The aircraft lands on two of these, one each side, so 300 are needed a year for 150 aircraft, and the same piece should serve both sides. Measured from the lowest point of the gear (z = 0, x aft), each one lies against the inner face of a body rib, 81.5 mm from the centreline, with M3 threads behind it at x = -115 and 10, z = 104; it reaches them through slots in the belly 26 and 36 mm long and 4.1 mm wide, where the thin skin's underside is at z of about 76 and 81. The aircraft must rest 3.2° nose up with its centre of mass at x = -15 and 45 mm free for a payload under the belly, which is at z = 60, and a hard landing on rough grass can put 113 N on one side.

A flat plate fits the narrow slots and turns over for the other side. I rout it from 3 mm phenolic laminate, which is stiff and takes damp grass.

The sole runs from x = -143 to 70, well ahead of and behind the centre of mass, and rises 3.2° aft to set the resting angle. It leaves 53 mm under the belly at x = -14. Its corners are rounded by 3 mm.

Two tabs, 22 and 32 mm wide, reach up to the screws. Elsewhere the top edge stays 0.6 mm or more below the skin, so a landing loads the rib and not the shell. If one screw took all 113 N, its 3 × 3 mm of bearing would see 12.6 MPa.

A large window saves weight and leaves a front leg and a rear leg that slants from under its tab to the heel.

The part in CadQuery (millimetres):

```python
"""Skid, drawn lying flat: x runs aft, y is the height above the lowest point of the gear (the brief's z), and z is the plate's thickness."""

import math
import cadquery as cq

DIHEDRAL, CHORD_RISE = 1.8, 1  # degrees: the chord plane rises outward and aft
CHORD_Z = 116.6  # the chord plane at x = y = 0
SKIN = 0.8
BOND = 0.15
PLAN = [(0, -274, 234), (14, -274, 232), (27, -273, 221), (39, -270, 203), (48, -257, 189), (61, -235, 168), (77, -205, 147), (90, -182, 140),
        (102, -161, 137), (116, -139, 137), (138, -113, 140), (160, -96, 143), (182, -83, 147), (220, -62, 153), (260, -40, 160)]
FOIL = [(0, 12, 8), (70, 14, 8), (120, 16, 7.5), (180, 14.5, 6.5), (260, 12.4, 4.9)]
BACK = [(-275, 5, 36, 62), (-250, 16, 39, 72), (-215, 29, 46, 92), (-176, 38, 52, 110), (-130, 43, 55, 124), (-75, 44, 55, 130), (0, 41, 50, 128),
        (80, 36, 38, 116), (150, 30, 22, 92), (200, 25, 10, 68), (235, 22, 6, 54)]
BELLY = [(-275, 4, 36, 62), (-250, 15, 38, 72), (-215, 31, 45, 92), (-176, 44, 53, 112), (-130, 54, 61, 126), (-75, 57, 62, 128), (0, 56, 60, 126),
         (80, 47, 45, 114), (150, 33, 24, 92), (200, 22, 10, 68), (235, 18, 6, 54)]
NOSE_DROOP, DROOP_FROM = 2.4, -90
END_ROUND = 14  # nose and tail
REFLEX_FROM = 0.3  # share of the chord; the reflex gives a nose-up moment of 0.02, so that the wing trims with its elevons near neutral


def curve(rows, t):
    """The row at t, on smooth curves through the rows that never overshoot them."""
    t = min(max(t, rows[0][0]), rows[-1][0])
    k = min(sum(r[0] <= t for r in rows), len(rows) - 1) - 1
    h = rows[k + 1][0] - rows[k][0]
    s, out = (t - rows[k][0]) / h, []
    for i in range(1, len(rows[0])):
        a, b, c = ((rows[j + 1][i] - rows[j][i]) / (rows[j + 1][0] - rows[j][0]) for j in (max(k - 1, 0), k, min(k + 1, len(rows) - 2)))
        p, q = (2 * u * v / (u + v) if u * v > 0 else 0 for u, v in ((a, b), (b, c)))
        out.append((1 + 2 * s) * (1 - s) ** 2 * rows[k][i] + s * (1 - s) ** 2 * h * p + s * s * (3 - 2 * s) * rows[k + 1][i] + s * s * (s - 1) * h * q)
    return out


def aerofoil(u, height, depth, side):
    """How far a skin lies from the chord at share u of it: round nose, crest at 29%. Aft of that both skins sink, and the camber line turns up into the trailing edge."""
    reflex = height * (max(u - REFLEX_FROM, 0) / (1 - REFLEX_FROM)) ** 2
    return math.sqrt(u) * (1 - u) ** 1.25 / 0.351 * (height - reflex if side > 0 else depth + reflex)


def parting(x, y):
    """Height of the line along which the two centre shells meet."""
    droop = NOSE_DROOP * (min(x - DROOP_FROM, 0) / (PLAN[0][1] - DROOP_FROM)) ** 2
    spread = abs(y) if abs(y) > 60 else 30 + y * y / 120
    return CHORD_Z + spread * math.tan(math.radians(DIHEDRAL)) + x * math.tan(math.radians(CHORD_RISE)) - droop


def centre_point(u, y, side):
    """The inside of the upper (side 1) or lower (-1) centre shell, at share u of the chord."""
    lead, trail = curve(PLAN, abs(y))
    x = lead + u * (trail - lead)
    crown, deck, foot = curve(BACK if side > 0 else BELLY, x)
    t = min(max((abs(y) - deck) / (foot - deck), 0), 1)
    share = (1 - t) ** 3 * (1 + 3 * t)
    ends = math.prod(math.sqrt(max(e * (2 - e), 0)) for e in (min((x - lead) / END_ROUND, 1), min((trail - x) / END_ROUND, 1)))
    hull = crown * ends * (1 - (0.4 if side > 0 else 0.1) * (y / foot) ** 2)
    wing = aerofoil(u, *curve(FOIL, abs(y)), side)
    return cq.Vector(x, y, parting(x, y) + side * (BOND / 2 + wing + (hull - wing) * share))


def skin_z(x, y, side, out=0.0):
    """Height of the skin over a place in the plan, so far outside its inner face."""
    def inner(x, y):
        lead, trail = curve(PLAN, abs(y))
        return centre_point(min(max((x - lead) / (trail - lead), 0.004), 1), y, side).z

    z = inner(x, y)
    return z + side * out * math.hypot(1, inner(x + 0.5, y) - inner(x - 0.5, y), inner(x, y + 0.5) - inner(x, y - 0.5)) if out else z


SKID_Y, SKID_THICK = 80, 3
SKID_TABS, SKID_TAB_WIDES = (-115, 10), (22, 32)
SKID_SCREW_Z, SKID_SCREW_HOLE = 104, 3.4


def round_corners(plate, corners, radius):
    """The plate with its upright edges at the corners (x, y) rounded."""
    edges = [plate.edges(cq.selectors.NearestToPointSelector((x, y, SKID_THICK / 2))).val() for x, y in corners]
    return plate.newObject(edges).fillet(radius)


def spread(a, b, count):
    return [a + (b - a) * k / (count - 1) for k in range(count)]


SKID_TOE, SKID_RISE, SKID_HEEL = -143, 3.2, 70  # set down, the aircraft rests on its skids so many degrees nose up
SKID_WINDOW = [(-118, 20, 3), (38, 33, 3), (-14, 71.5, 8), (-109, 63, 3)]  # the rear leg slants from under its tab to the heel


def hull(x):
    return x, skin_z(x, SKID_Y - SKID_THICK / 2, -1, SKIN + 0.6)


front, top = -133, SKID_SCREW_Z + 7
a, b, c, d = (x + s * wide / 2 for x, wide in zip(SKID_TABS, SKID_TAB_WIDES) for s in (-1, 1))
toe = (SKID_TOE, -0.2)
heel = (SKID_HEEL, (SKID_HEEL - SKID_TOE) * math.tan(math.radians(SKID_RISE)) - 0.2)
heel_top = (SKID_HEEL, heel[1] + 10)
belly = [hull(x) for x in spread(c, b, 5)]

skid = (
    cq.Workplane("XY")
    .moveTo(*belly[0])
    .threePointArc(belly[1], belly[2])
    .threePointArc(belly[3], belly[4])
    .polyline([(b, top), (a, top), hull(a), hull(front - 2), (front, 66), toe, heel, heel_top,
               hull(d + 4), hull(d), (d, top), (c, top)], includeCurrent=True)
    .close()
    .extrude(SKID_THICK)
)
skid = round_corners(skid, [toe, heel, heel_top, *[(x, top) for x in (a, b, c, d)]], 3)
skid = round_corners(skid, [hull(x) for x in (a, b, c, d)], 1.3)
skid = round_corners(skid, [(front, 66)], 10)

window = cq.Workplane("XY").polyline([corner[:2] for corner in SKID_WINDOW]).close().extrude(SKID_THICK)
for x, y, radius in SKID_WINDOW:
    window = round_corners(window, [(x, y)], radius)

screw_holes = (
    cq.Workplane("XY")
    .pushPoints([(x, SKID_SCREW_Z) for x in SKID_TABS])
    .circle(SKID_SCREW_HOLE / 2)
    .extrude(SKID_THICK)
)

result = skid.cut(window).cut(screw_holes)
```
